This is the fixed foot of a floor-mounted robot arm; it carries everything that turns and takes the cables in from behind. Measure from the upright J1 axis and the floor. The J1 reducer's Ø250 output sits 108 mm up, on twelve M12 screws on Ø190 put in from below. Its Ø347 case turns from 128 mm up, its Ø290 nose from 118 and the screw heads under it, on Ø316, from 116; the turret above turns from 176. A Ø70 cable sleeve stands on the axis. A 262 × 122 mm connector plate, 10 mm thick and centred 92 mm up, closes the cable entry 345 mm behind the axis with M5 screws 20 mm long. A Ø402 cover, 3 mm thick, closes the underside against a seat 13 mm up, with twelve M5 screws on Ø388. A Ø28 stop pin stands 221 mm behind the axis, held up to 212 mm, and takes 22 kN sideways 60 mm higher. The foot bolts to a 550 mm square plate with M16 anchors. Overturning is 8.1 kN m and twist 4.9 kN m. Dusty halls; 300 a year.

Weight does no harm here and stiffness does good, so I choose ductile iron, sand-cast at this volume, with 1.2° of draft and 4 mm of stock on most machined faces. The inspection plug's boss, 151 mm up, stands about 14 mm out from the drum's side. With nothing under it, it would tear the sand as the pattern is drawn, so it runs down to the foot as a rib with the same draft and needs no loose piece.

The foot is 468 mm square and 28 thick. Its eight Ø18 holes lie at (±204, ±164) and (±117, ±192) mm, so 8.1 kN m toward a corner pulls the anchor there with about 9 kN. An 8 mm relief across the underside leaves the corners to bear.

A Ø396 drum rises from the foot, with a wall of about 14 mm in its lower half. Inside it a plate, 20 mm thick under the screws, carries the reducer, and the hollow beneath gives access to the twelve screws and room for the cables. The well above the plate clears the turning case by about 4 mm at the closest. A lug on the cable box holds the stop pin in a socket 60 mm deep. The box's flange is 18 mm thick, so the M5 threads stay blind and dust can't follow them in.

The part in CadQuery (millimetres):

```python
"""Base."""

import math
import cadquery as cq

UP = cq.Plane.XY()
ALONG = cq.Plane((0, 0, 0), (0, 1, 0), (1, 0, 0))  # stations are x
ACROSS = cq.Plane((0, 0, 0), (1, 0, 0), (0, 1, 0))  # stations are y
NEAR = cq.Plane.XZ()  # stations are -y
STOCK = 4  # on cast faces that are machined
DRAFT = 1.2
LEAD_IN = 0.8
CUTTER_R = 10  # corners of milled flats
SQUEEZED = 0.8
PITCH = {3: 0.5, 4: 0.7, 5: 0.8, 6: 1, 8: 1.25, 10: 1.5, 12: 1.75, 16: 2}
CLEAR = {3: 3.4, 4: 4.5, 5: 5.5, 6: 6.6, 8: 9, 10: 11, 12: 13.5, 16: 17.5}
CENTRE = ((0, 0),)


def polar(r, angle):
    return r * math.cos(math.radians(angle)), r * math.sin(math.radians(angle))


def circle_of(count, pcd, start=0):
    return tuple(polar(pcd / 2, start + 360 * k / count) for k in range(count))


def corners(u, v, about=(0, 0)):
    return tuple((about[0] + a * u, about[1] + b * v) for a, b in ((1, 1), (-1, 1), (-1, -1), (1, -1)))


def radial(angle, z, about=(0, 0)):
    """An axis that leaves an upright one squarely at height z; its stations are radii."""
    return cq.Plane((*about, z), (0, 0, 1), (*polar(1, angle), 0))


# screws are diameter, length, places; plugs are diameter, pitch, length
SLEEVE_D, SLEEVE_FLANGE_T = 70, 6
SLEEVE_RING = 104.7
SLEEVE_SCREWS = (5, 16, circle_of(4, 86, 45))
HUB_1 = 250
HUB_1_Z = 108
HUB_1_SCREW_D, HUB_1_SCREWS_AT = 12, circle_of(12, 190)
DOWEL = (10, polar(95, 15))  # clocks the link on its drive
DOWEL_SLIP = 0.1
THIN_GROOVE = (2.7, 1.6)
STOP_D, STOP_SOCKET, STOP_Z = 28, 60, 212
STOP_WALL = 15  # round the socket, where its set screw lies
STOP_AT = polar(221, 180)
LOCK_SCREW_D = 6
COLLAR_PLUG = (10, 1, 8)
BIG_TAPER_PLUG = (16, 1.5, 10)
GREASE_WAY = 5
OUTPUT_PORT = (53, 105)  # radius and angle, inside the face's O-ring
ZERO_HOLE = (4, 5)  # a bridge with two pins enters the pair at the axis's zero only
FOOT, FOOT_T, FOOT_R = 468, 28, 54
WAIST, WAIST_W = 211, 204  # the hollow between two lobes
RELIEF_W, RELIEF_H = 166, 8
DRUM_R, DRUM_H, SHOULDER_H, DRUM_WALL, WELL_R = 198, 168, 36, 14, 177
PLATE_Z = (88, 109)  # the plate inside the drum, under the well
SEAT_Z = 112
BOX_X, BOX_KNEE, BOX_ROOT = -345, -267, -165
BOX_W, BOX_ROOT_W, BOX_TOP, BOX_LOW, BOX_WALL = 274, 174, 154, 115, 9
BOX_MID, BOX_MOUTH = 92, (226, 94)
BOX_ROOF = 12  # keeps the rating plate's threads blind
BOX_FLANGE = 18  # round the mouth; keeps the connector plate's threads blind
KNEE_R, BOX_BLEND, DRUM_BLEND, LUG_BLEND = 20, 8, 6, 4
LUG_W, LUG_TOP = 56, STOP_Z
LUG = ((-272, 140), (-244, LUG_TOP), (-198, LUG_TOP), (-182, 140))
ANCHORS = corners(204, 164) + corners(117, 192)
FIXTURE_HOLES = corners(163, 165) + corners(163, 202)
FIXTURE_WELL = (28, 7)  # under each
BOTTOM_D, BOTTOM_T, BOTTOM_Z = 402, 3, 13  # the cover under the drum, and its seat
BOTTOM_SCREWS = (5, 12, circle_of(12, 388, 15))
DOWEL_HOLES = ((198, 198), (-198, -198))
BOSS_RIM, BOSS_EDGE = 2, 3  # of a boss: how far it is cast over its seat, and its edge's radius
PORT, PORT_Y, BOSS_D = (51, 151), 201, 28  # for flushing the open well round the J1 reducer
OUTLET_1_Z, OUTLET_1_SUNK = 97, 3
OUTLET_1 = radial(OUTPUT_PORT[1], OUTLET_1_Z)
BOX_T = 10
BOX_SCREWS = (5, 20, corners(123, 52, (0, BOX_MID)) + corners(70, 53, (0, BOX_MID)))
TERMINAL_T = 1
BOND_WASHER_T = 0.8
BOND_SEAT = 36
BASE_BOND = (-125, 85)
BOND_SCREW = (4, 10, (BASE_BOND,))
LABEL_T = 1
LABEL_AT = (-308, 20)
LABEL_SCREWS = (3, 5, corners(19, 35, LABEL_AT))


def rod(d, axis, z0, z1, at=CENTRE, d1=None):
    """Cylinders, or cones that end at d1, between two stations."""
    start, way = cq.Vector(0, 0, z0), cq.Vector(0, 0, math.copysign(1, z1 - z0))
    if d1 is None:
        solid = cq.Solid.makeCylinder(d / 2, abs(z1 - z0), start, way)
    else:
        solid = cq.Solid.makeCone(d / 2, d1 / 2, abs(z1 - z0), start, way)
    return cq.Workplane(axis).pushPoints(at).eachpoint(lambda loc: solid.moved(loc), True)


def tapered(d, length):
    return d - 2 * abs(length) * math.tan(math.radians(DRAFT))


def pin(d, z0, z1):
    """A cast boss with draft toward z1."""
    return rod(d, UP, z0, z1, d1=tapered(d, z1 - z0))


def rounded(size, r, at=(0, 0), z=0):
    """A rectangle with round corners, on station z."""
    return cq.Sketch().rect(*size).vertices().fillet(r).moved(cq.Location((*at, z)))


def blend(axis, *sections):
    """A ruled loft through sketches that lie on their stations."""
    return cq.Workplane(axis).placeSketch(*sections).loft(ruled=True, clean=False)


def blended(body, boss, r, low=0):
    """Two solids as one, blended along that part of their seam that lies above low."""
    skins = body.val().Shells() + boss.val().Shells()

    def on_seam(edge):
        middle = edge.positionAt(0.5)
        point = cq.Vertex.makeVertex(middle.x, middle.y, middle.z)
        return middle.z > low and all(skin.distance(point) < 0.01 for skin in skins)

    return body.union(boss).edges().filter(on_seam).fillet(r)


def hood(width, top, x):
    """The connector box's section, with draft and round upper edges."""
    lean = tapered(width, top - FOOT_T) / 2
    points = [(-width / 2, FOOT_T), (width / 2, FOOT_T), (lean, top), (-lean, top), (-width / 2, FOOT_T)]
    return cq.Sketch().polygon(points).vertices(">Y").fillet(8).moved(cq.Location((0, 0, x)))


def skim(size, axis, z0, z1, at):
    """Milled flats between two stations."""
    return cq.Workplane(axis).placeSketch(*(rounded(size, CUTTER_R, point, z0) for point in at)).extrude(z1 - z0)


def bore(d, depth, axis, z, at=CENTRE, above=0):
    """An H7 bore with its lead-in."""
    return rod(d, axis, z + above, z - depth, at).add(rod(d + 2 * LEAD_IN, axis, z, z - LEAD_IN, at, d))


def tap(d, pitch, depth, axis, z, side=1, at=CENTRE):
    """Blind threads with the core drilled on; side is the way that the face looks."""
    floor = z - side * depth
    return rod(d, axis, z, floor, at).add(rod(round(d - pitch, 1), axis, floor, floor - side * 3 * pitch, at))


def taps(screws, grip, axis, z, side=1):
    """Blind threads for screws that clamp grip, two pitches deeper than their tips."""
    d, length, at = screws
    return tap(d, PITCH[d], math.ceil(length - grip + 2 * PITCH[d]), axis, z, side, at)


def plug_thread(plug, axis, z, at=CENTRE, sunk=0):
    d, pitch, length = plug
    return tap(d, pitch, sunk + length + 2 * pitch, axis, z, at=at)


# the foot
half, tip = FOOT / 2, WAIST_W / 2
hollow = (tip ** 2 + (half - WAIST) ** 2) / (2 * (half - WAIST))
plate = (
    cq.Workplane("XY").rect(FOOT, FOOT).extrude(FOOT_T)
    .edges("|Z").fillet(FOOT_R)
    .cut(cq.Workplane("XY").pushPoints([polar(WAIST + hollow, a) for a in (0, 90, 270)]).circle(hollow).extrude(FOOT_T))
)
rim = plate.faces(">Z").wires().val()
foot_h = FOOT_T + STOCK
sole = rim.offset2D(-foot_h * math.tan(math.radians(DRAFT)), "intersection")[0].moved(cq.Location((0, 0, -foot_h)))
base = cq.Workplane(obj=cq.Solid.makeLoft([rim, sole]))
relief = [(-RELIEF_W / 2 - STOCK, -STOCK), (RELIEF_W / 2 + STOCK, -STOCK), (RELIEF_W / 2 - RELIEF_H, RELIEF_H), (RELIEF_H - RELIEF_W / 2, RELIEF_H)]
for plane in ("XZ", "YZ"):
    base = base.cut(cq.Workplane(plane).polyline(relief).close().extrude(FOOT, both=True))
base = base.cut(rod(FIXTURE_WELL[0], UP, -STOCK, FIXTURE_WELL[1], FIXTURE_HOLES, FIXTURE_WELL[0] - 4))

# the drum and the connector box
box = blend(ALONG, hood(BOX_W, BOX_TOP, BOX_X - STOCK), hood(BOX_W, BOX_TOP, BOX_KNEE), hood(BOX_ROOT_W, BOX_LOW, BOX_ROOT))
box = box.edges().filter(lambda e: abs(e.Center().x - BOX_KNEE) < 1 and e.Center().z > FOOT_T + 1).fillet(KNEE_R)
base = base.union(blended(pin(2 * DRUM_R, FOOT_T, DRUM_H), box, BOX_BLEND, FOOT_T + 1))  # the foot's rim and the box's lower edge lie sharp on the parting

root, top = (tapered(2 * DRUM_R, height) / 2 for height in (DRUM_BLEND, DRUM_H - SHOULDER_H - FOOT_T))
base = base.union(
    cq.Workplane("XZ")
    .moveTo(DRUM_R + DRUM_BLEND, FOOT_T)
    .radiusArc((root, FOOT_T + DRUM_BLEND), DRUM_BLEND + 0.5)
    .lineTo(WELL_R, FOOT_T)
    .close()
    .revolve(360, (0, 0, 0), (0, 1, 0))
)
base = base.cut(
    cq.Workplane("XZ")
    .moveTo(top, DRUM_H - SHOULDER_H)
    .radiusArc((WELL_R + 3, DRUM_H), -50)
    .lineTo(DRUM_R + 4, DRUM_H)
    .lineTo(DRUM_R + 4, DRUM_H - SHOULDER_H)
    .close()
    .revolve(360, (0, 0, 0), (0, 1, 0))
)

rib_w, front = BOSS_D + 6, PORT_Y + BOSS_RIM + 3  # the inspection plug's boss runs down to the foot, so that it draws; its draft takes up these 3 mm a side
base = base.union(
    cq.Workplane("XY")
    .placeSketch(rounded((rib_w, 70), 10, (PORT[0], 35 - front), FOOT_T))
    .extrude(PORT[1] + BOSS_D / 2 - FOOT_T, taper=DRAFT)
    .faces(">Z").edges().fillet(BOSS_EDGE + BOSS_RIM)
)

(x0, z0), (x1, z1), (x2, _), (x3, _) = LUG
lug = blend(
    UP,
    rounded((x3 - x0, LUG_W + 4), 5, ((x0 + x3) / 2, 0), z0 - 25),
    rounded((x3 - x0, LUG_W + 3), 5, ((x0 + x3) / 2, 0), z0),
    rounded((x2 - x1, LUG_W), 5, ((x1 + x2) / 2, 0), z1 + STOCK),
)
base = base.union(blended(box, lug, LUG_BLEND))

base = base.cut(rod(2 * WELL_R + 3, UP, DRUM_H + 1, PLATE_Z[1], d1=2 * WELL_R).faces("<Z").edges().fillet(3))
base = base.union(pin(HUB_1 + 18, PLATE_Z[1], SEAT_Z + STOCK))

# The hollow under the drum, and the way from it to the connector box
way_w, way_root = BOX_W - 2 * BOX_WALL - 4, BOX_ROOT_W - 2 * BOX_WALL - 6
low, roof = FOOT_T + BOX_WALL, BOX_TOP - BOX_ROOF


def way(width, z1, x):
    return rounded((width, z1 - low), 8, (0, (low + z1) / 2), x)


room = (
    pin(2 * (DRUM_R - DRUM_WALL), RELIEF_H + 1, PLATE_Z[0] - 2).faces(">Z").edges().fillet(8)
    .union(pin(BOTTOM_D + 6, RELIEF_H + 1, -STOCK - 1))
    .union(blend(
        ALONG,
        way(way_w, roof, BOX_X + BOX_FLANGE),
        way(way_w, roof, BOX_KNEE - 3),
        way(way_root + 14, BOX_LOW - 6, BOX_ROOT - 24),
        way(way_root - 10, PLATE_Z[0] - 3, BOX_ROOT - 14),
        way(way_root - 20, PLATE_Z[0] - 4, BOX_ROOT + 20),
    ))
    .union(
        cq.Workplane(ALONG)
        .placeSketch(rounded(BOX_MOUTH, 8, (0, BOX_MID), BOX_X + BOX_FLANGE + 1))
        .extrude(-(BOX_FLANGE + STOCK + 2))
    )
)
base = base.cut(room)

groove_w, groove_depth = THIN_GROOVE
outlet_end = OUTPUT_PORT[0] - 2
BASE_JIG = [
    rod(8, UP, FOOT_T, FIXTURE_WELL[1], FIXTURE_HOLES),
    rod(5, ACROSS, DRUM_R - 1, DRUM_R - 25, ((0, -SEAT_Z),)),  # lets water out of the well round the J1 reducer
    rod(LOCK_SCREW_D, radial(90, STOP_Z - STOP_SOCKET / 2, STOP_AT), STOP_D / 2 + STOP_WALL + 1, STOP_D / 2 - 1),
    rod(ZERO_HOLE[0], radial(90, 125), DRUM_R - 1, DRUM_R - 2 - ZERO_HOLE[1]),
    rod(GREASE_WAY, NEAR, PORT_Y + BOSS_RIM, PORT_Y + BOSS_RIM - 36, (PORT,)),
    plug_thread(COLLAR_PLUG, NEAR, PORT_Y + BOSS_RIM, (PORT,), BOSS_RIM),
    rod(14, OUTLET_1, DRUM_R, outlet_end),
    rod(14, OUTLET_1, outlet_end, outlet_end - 0.3 * 14, d1=0),  # the drill's point
    plug_thread(BIG_TAPER_PLUG, OUTLET_1, DRUM_R, sunk=OUTLET_1_SUNK),
]
BASE_CUTS = [
    skim((170, 170), UP, 0, -STOCK, corners(155, 155)),
    rod(BOTTOM_D + 2, UP, BOTTOM_Z, BOTTOM_Z - STOCK).cut(rod(2 * (DRUM_R - DRUM_WALL - STOCK), UP, BOTTOM_Z, BOTTOM_Z - STOCK)),
    taps(BOTTOM_SCREWS, BOTTOM_T + SQUEEZED, UP, BOTTOM_Z, -1),
    rod(24, UP, PLATE_Z[0], PLATE_Z[0] - STOCK, HUB_1_SCREWS_AT),
    bore(HUB_1, SEAT_Z - HUB_1_Z, UP, SEAT_Z, above=STOCK),
    bore(SLEEVE_D, HUB_1_Z - PLATE_Z[0] + 3, UP, HUB_1_Z),
    rod(HUB_1 + 22, UP, SEAT_Z, SEAT_Z + STOCK).cut(rod(HUB_1 - 4, UP, SEAT_Z, SEAT_Z + STOCK)),
    rod(CLEAR[HUB_1_SCREW_D], UP, HUB_1_Z, PLATE_Z[0], HUB_1_SCREWS_AT),
    rod(SLEEVE_D + 2 * groove_depth, UP, SLEEVE_RING + groove_w / 2, SLEEVE_RING - groove_w / 2),  # for a thin O-ring
    rod(DOWEL[0] + DOWEL_SLIP, UP, HUB_1_Z, PLATE_Z[0] - 3, (DOWEL[1],)),
    taps(SLEEVE_SCREWS, SLEEVE_FLANGE_T, UP, HUB_1_Z),
    rod(36, UP, FOOT_T, FOOT_T - 1.5, ANCHORS),
    rod(18, UP, 0, FOOT_T, ANCHORS),
    rod(10, UP, 0, FOOT_T, DOWEL_HOLES),
    skim((60, 80), UP, LUG_TOP, LUG_TOP + STOCK, (STOP_AT,)),
    bore(STOP_D, STOP_SOCKET, UP, STOP_Z, (STOP_AT,)),
    rod(6, UP, HUB_1_Z, OUTLET_1_Z, (polar(*OUTPUT_PORT),)),
    rod(BOND_SEAT, UP, PLATE_Z[0], PLATE_Z[0] - STOCK, (BASE_BOND,)),
    taps(BOND_SCREW, TERMINAL_T + BOND_WASHER_T, UP, PLATE_Z[0], -1),
    taps(LABEL_SCREWS, LABEL_T, UP, BOX_TOP),
    skim((2 * BOSS_D, BOSS_D), UP, PORT[1] - BOSS_D / 2 - 2, PORT[1] + BOSS_D / 2 + 1, ((PORT[0], -PORT_Y - BOSS_D / 2),)),  # its side is the inspection plug's seat
    skim((BOX_W + 30, 150), ALONG, BOX_X, BOX_X - STOCK, ((0, BOX_MID),)),
    taps(BOX_SCREWS, BOX_T + SQUEEZED, ALONG, BOX_X, -1),
]

result = cq.Workplane(obj=base.val().cut(*(solid for cut in BASE_JIG + BASE_CUTS for solid in cut.vals())))
```
